Cables pass through the hollow roll joint of a robot's forearm, where the reducer's input spins at up to 3,700 rpm. A tube must shield the way from that spinning bore.

Measure from the tube's front end. From 0 to 20 mm it is held in a 48 mm bore in the aluminium forearm, against a shoulder with a 44 mm opening. From 22 to 104 mm the spinning bore, 50 mm across, surrounds it. From 146 to 150 mm a lip seal for a 48 mm shaft runs on it and keeps dust out. A fixed part closes the way at 161 mm.

Inside, over the whole length, stands a fixed plastic liner of 43 mm outside diameter, which must not touch.

The tube turns with the forearm, ±155° at up to 430°/s. It carries no load beyond its own weight and the seal's drag. 400 a year.

Between a 43 mm liner and a 50 mm spinning bore there is room for only a thin wall. I turn the tube from 6061-T6, to finish at 48.05 mm outside, 44 inside and 159 long. That leaves about 1 mm to the spinning bore, 0.5 mm to the liner, and 2 mm before the end stop.

The forearm is aluminium too, so the fit doesn't change with heat. The 0.05 mm of interference holds the tube without screws, for which there would be no room. A small chamfer starts it in the bore.

The seal rubs at only 0.05 × π × 72 / 60 = 0.2 m/s, but bare aluminium would wear. Hard anodising, 0.05 mm thick, gives the lip a hard track. Half of that layer grows outward, which adds 0.05 mm to the outside diameter and takes as much off the bore. So I turn the outside to 48.00 and the bore to 44.05 before anodising; otherwise the interference would double.

The rear end tapers over 4.7 mm so that the lip slides on undamaged. The taper takes 1 mm off the radius and leaves 1 mm of wall, less a small chamfer inside. The lip itself runs well before it, on the full diameter.

The part in CadQuery (millimetres):

```python
"""J4 guide tube."""

import cadquery as cq

LEAD_IN = 0.5
J4_SEAL = (48, 58, 4)
J4_TUBE, J4_TUBE_ENDS, TUBE_PRESS = (J4_SEAL[0], 44), (-36, 123), 0.05  # pressed into the forearm's root
SEAL_LEAD_IN = (1.7, 4.7)  # on a tube's end, for the seal's lip (DIN 3760)


def guide_tube(sizes, length):
    """Profile of a tube that keeps the cables off a spinning bore: the end at z = 0 is pressed in, and a seal runs on the other."""
    r, bore, (less, along) = (sizes[0] + TUBE_PRESS) / 2, sizes[1] / 2, SEAL_LEAD_IN
    return [(bore + 0.3, 0), (r - LEAD_IN, 0), (r, LEAD_IN), (r, length - along), (max(r - less, bore + 1), length), (bore + LEAD_IN, length),
            (bore, length - LEAD_IN), (bore, 0.3)]


J4_GUIDE_TUBE = guide_tube(J4_TUBE, J4_TUBE_ENDS[1] - J4_TUBE_ENDS[0])

tube = cq.Workplane("XZ").polyline(J4_GUIDE_TUBE).close().revolve(360, (0, 0, 0), (0, 1, 0))

result = tube
```
